Two of these carry the tilting cradle of a five-axis router, one at each end; 800 a year. Both ends should use one piece. Dimensions are from the tilt axis.

- Two bearings, 35 outside and 11 wide, with an 8 mm spacer between. They are already on the shaft when the block is fitted, and must end up held without play.
- A base plate 47 below. M5 screws come up through it 14 ahead and 14 behind. An M6 screw goes down through it 44 ahead, into the work table.
- On one end face, the right block carries a motor plate on M5 screws at ±17 and 25 below.
- On the same face, the left block carries two 4 mm stop pins, 10 long and standing out 4.5, at ±19.5 and 10 above. Each takes 160 N.

The cutter can push with 100 N at axis height, fore or aft. Wet chips collect round the foot.

Bearings that are already on their shaft cannot be pressed into a closed seat. The block is therefore slit: it slides over both while slack, then one M5 screw draws it shut. The slit is 1.5 wide, in the top only, so the axis height of 47 rests on solid metal.

It is milled and bored from 6061-T6 bar, 30 thick to match the stack of 11 + 8 + 11. The 35 bore goes straight through, so both bearings share one line. At 50 wide it leaves 7.5 mm each side.

A toe, 11 high, reaches 55 forward for the M6 screw. Pushed to the rear, the block pivots on its rear edge and that screw holds 100 x 47 / 69 = 68 N. Pushed forward, the rear M5 screw holds the same.

Motor-plate threads and stop-pin holes are in every block, though each end uses only its own. A few spare holes cost less than a second part to stock. The pin holes keep 2.4 mm of wall to the bore.

The model, in CadQuery:

```python
"""Bearing block.

The origin lies on the tilt axis, in the left end face. As the block stands in the router, x runs to the rear,
y up and z to the right along the axis.
"""

import math
import cadquery as cq

SIDES = (-1, 1)
PITCH = {3: 0.5, 4: 0.7, 5: 0.8, 6: 1, 8: 1.25}
CLEAR = {3: 3.4, 4: 4.5, 5: 5.5, 6: 6.6, 8: 9}
HEAD_ROOM = {3: 6.5, 4: 8, 5: 9.5, 6: 11, 8: 14}
LEAD_IN = 0.5  # chamfer on bores and shaft ends
PIN_D, PIN_L = 4, 10  # dowel pins ISO 2338 in reamed holes
REAM_STOCK, REAM_SHORT = 0.2, 0.5  # a reamed hole is drilled so much smaller and deeper
B6202 = (15, 35, 11, 0)
A_HEIGHT = 47
PLATE_T = 6
PILLOW_T = 30
PILLOW_W = 50
PILLOW_TOP = 34
PILLOW_TOE = 55
PILLOW_TOE_H = 11
PILLOW_SLIT = 1.5
PILLOW_PINCH, PILLOW_BOLT, PILLOW_UNDER, PILLOW_SIDE_AT = 25, 44, 14, [(-17, -25), (17, -25)]
CRADLE_DROP = 17
TAB_L, TAB_W, SLEEVE_D, A_OVERRUN = 4.5, 10, 8, 3  # a tab of the cradle plate meets a sleeved pin so many degrees past each level position


def tapped(m, depth):
    """Sizes of a blind tapped hole for cboreHole: the thread, and the core drilled deeper."""
    return m - PITCH[m], m, depth, depth + 3 * PITCH[m]


def reamed(d, depth):
    """Sizes of a blind reamed hole for cboreHole."""
    return d - REAM_STOCK, d, depth, depth + REAM_SHORT


stop_r = math.hypot(CRADLE_DROP + PLATE_T / 2, (TAB_W + SLEEVE_D) / 2)
stop_angle = math.atan2((TAB_W + SLEEVE_D) / 2, CRADLE_DROP + PLATE_T / 2) + math.radians(A_OVERRUN)
A_STOP = (stop_r * math.cos(stop_angle), stop_r * math.sin(stop_angle))

half, toe = PILLOW_W / 2, PILLOW_TOE_H - A_HEIGHT

# block with the bore for two bearings 6202
block = (
    cq.Workplane("XY")
    .polyline([(half, -A_HEIGHT), (half, PILLOW_TOP), (-half, PILLOW_TOP), (-half, toe), (-PILLOW_TOE, toe), (-PILLOW_TOE, -A_HEIGHT)])
    .close()
    .moveTo(0, 0)
    .circle(B6202[1] / 2)
    .extrude(PILLOW_T)
    .edges("%CIRCLE")
    .chamfer(LEAD_IN)
)

# pinch screw and its thread beyond the slit
block = (
    block.copyWorkplane(cq.Workplane("ZY", origin=(-half, PILLOW_PINCH, PILLOW_T / 2)))
    .pushPoints([(0, 0)])
    .cboreHole(CLEAR[5], HEAD_ROOM[5], 6, half)
    .copyWorkplane(cq.Workplane("ZY", origin=(PILLOW_SLIT / 2, PILLOW_PINCH, PILLOW_T / 2)))
    .pushPoints([(0, 0)])
    .cboreHole(*tapped(5, 13))
)

# toe
block = (
    block.copyWorkplane(cq.Workplane("ZX", origin=(-PILLOW_BOLT, toe, PILLOW_T / 2)))
    .pushPoints([(0, 0)])
    .hole(CLEAR[6], PILLOW_TOE_H)
)

# base
block = (
    block.copyWorkplane(cq.Workplane("XZ", origin=(0, -A_HEIGHT, PILLOW_T / 2)))
    .pushPoints([(s * PILLOW_UNDER, 0) for s in SIDES])
    .cboreHole(*tapped(5, 11.5))
)

# side plate and stop
block = (
    block.copyWorkplane(cq.Workplane("XY", origin=(0, 0, PILLOW_T)))
    .pushPoints(PILLOW_SIDE_AT)
    .cboreHole(*tapped(5, 11.5))
    .copyWorkplane(cq.Workplane("XY", origin=(0, 0, PILLOW_T)))
    .pushPoints([(s * A_STOP[0], A_STOP[1]) for s in SIDES])
    .cboreHole(*reamed(PIN_D, PIN_L - TAB_L))  # used in the left block
)

# slit
result = block.cut(cq.Workplane("XY").box(PILLOW_SLIT, PILLOW_TOP, PILLOW_T, centered=(True, False, False)))
```
